The front of our vacuum pump has an open cooling fan, and it needs a cowl that keeps fingers out and turns the fan's air back along the pump's fins. Protection is IP20, tested with a 12 mm finger.

Measure from the shaft's axis and from the plane of the cowl's fixing threads. Three M4 threads point outward in lugs turned to 167.8 mm diameter. Seen from the front they lie at 60°, 195° and 300°, counted anticlockwise from the right. The fan is 120 mm across and its front edge is 59 mm ahead of that plane. The head of its screw reaches 63.3 mm ahead. Behind the fan, the pump's front plate stands inside the cowl, with its rim 10 to 22 mm ahead of the plane. It is 155 mm across, with flats 148 mm apart at top and bottom.

Air enters from the front, near the axis, and leaves rearward round the open rim. The cowl comes off whenever vanes are changed. It carries no load beyond handling. Yearly need: 3,000.

A round cup with a pierced end does both jobs in one piece. At 3,000 a year it is deep-drawn from 1 mm DC01, a soft steel made for drawing, and painted against rust.

The inside diameter is 168 mm, which slips over the lugs with 0.1 mm a side. This is the size over the paint, which would otherwise fill most of the gap, so the drawing punch is made larger by one coat a side. The closed end lies 71.5 mm ahead of the screws on the inside and clears the fan's screw by 8 mm. A 42 mm corner radius lets the sheet flow into the die, and still passes the fan's front edge by about 8 mm.

The grille has 69 square holes of 7 mm, which open 69 × 49 = 3,400 mm². Their diagonal is 9.9 mm, so the test finger stays out. Their centres keep to the end's flat middle. The outermost holes run about 4 mm into the corner, where it is still nearly flat, so all can be punched straight, with 2.5 mm between them.

At the open rim the front plate keeps the finger out. It leaves a gap of 6.5 mm all round and 10 mm at its flats, both under 12 mm.

The three 4.5 mm screw holes are pierced after drawing, so that they stay round and in place. About 3 mm of sheet remains between them and the rim.

CAD program (build123d, mm):

```python
"""Pump cowl.

Its origin is the middle of the closed end's outer face. Seen from the front, x points right, y down and z
rearward, so the screws' angles are negative here. The plane of the fixing threads is at z = 72.5.
"""

import math
from typing import NamedTuple
from build123d import *

X, Y, Z = Vector(1, 0, 0), Vector(0, 1, 0), Vector(0, 0, 1)
CUT = Mode.SUBTRACT
UPRIGHT = (Align.CENTER, Align.CENTER, Align.MIN)


class Holes(NamedTuple):
    """Like holes: their mouths, way in, size and depth. With a pitch they are tapped."""
    at: list
    along: Vector
    d: float
    depth: float
    pitch: float = 0
    through: bool = False
    lead: float = 0  # how far before its mouth a slanted hole begins
    point: float = 0  # the drill's point, in a plain blind hole


def polar(r, angle):
    return r * math.cos(math.radians(angle)), r * math.sin(math.radians(angle))


def slope(angle):
    return math.tan(math.radians(angle))


COWL_ANGLES = (60, 195, 300)
COWL_SCREW_Y = -58
COWL_T, MESH, MESH_PITCH, MESH_R = 1, 7, 9.5, 43  # square-hole grilles
MESH_HOLES = [(i * MESH_PITCH, j * MESH_PITCH) for i in range(-5, 6) for j in range(-5, 6) if math.hypot(i, j) * MESH_PITCH < MESH_R]
PUMP_COWL, PUMP_COWL_END = (85, 78, 42), -130.5  # radius, length, corner


def on(point, way):
    """The place whose z axis points along way."""
    return Plane(point, x_dir=Y if abs(Vector(way).X) > 0.01 else X, z_dir=way).location


def rod(at, along, d, length, mode=Mode.ADD):
    with Locations(on(at, along)):
        Cylinder(d / 2, length, align=UPRIGHT, mode=mode)


def turned(profile):
    with BuildPart() as part:
        with BuildSketch(Plane.XZ):
            Polygon(*profile, align=None)
        revolve(axis=Axis.Z)
    return part.part


def drill(*groups):
    """The drill goes three pitches past a blind thread."""
    for h in groups:
        r, core, end = h.d / 2, (h.d - h.pitch) / 2, h.depth + 3 * h.pitch
        tip = [(core, h.depth), (core, end), (0, end + core * slope(20))] if h.pitch and not h.through else [(0, h.depth + h.point)]
        tool = turned([(0, -h.lead), (r, -h.lead), (r, h.depth), *tip])
        with Locations(*[on(p, h.along) for p in h.at]):
            add(tool, mode=CUT)


def cup(radius, length, corner, start=0):
    with BuildPart() as part:
        rod((0, 0, start), Z, 2 * radius, length)
        fillet(part.edges().sort_by(Axis.Z)[0], corner)
    return part.part


def cowl_holes(cowl, angles, z):
    return [Holes([(*polar(cowl[0] + 1, a), z)], -X.rotate(Axis.Z, a), 4.5, 3, 0, True) for a in angles]


PUMP_COWL_HOLES = cowl_holes(PUMP_COWL, [-a for a in COWL_ANGLES], COWL_SCREW_Y - PUMP_COWL_END)
cowl = PUMP_COWL
holes = PUMP_COWL_HOLES

radius, length, corner = cowl
with BuildPart() as part:
    add(cup(radius, length, corner))
    add(cup(radius - COWL_T, length, corner - COWL_T, COWL_T), mode=CUT)
    with Locations(*MESH_HOLES):
        Box(MESH, MESH, corner, mode=CUT)
    drill(*holes)

result = part.part
```
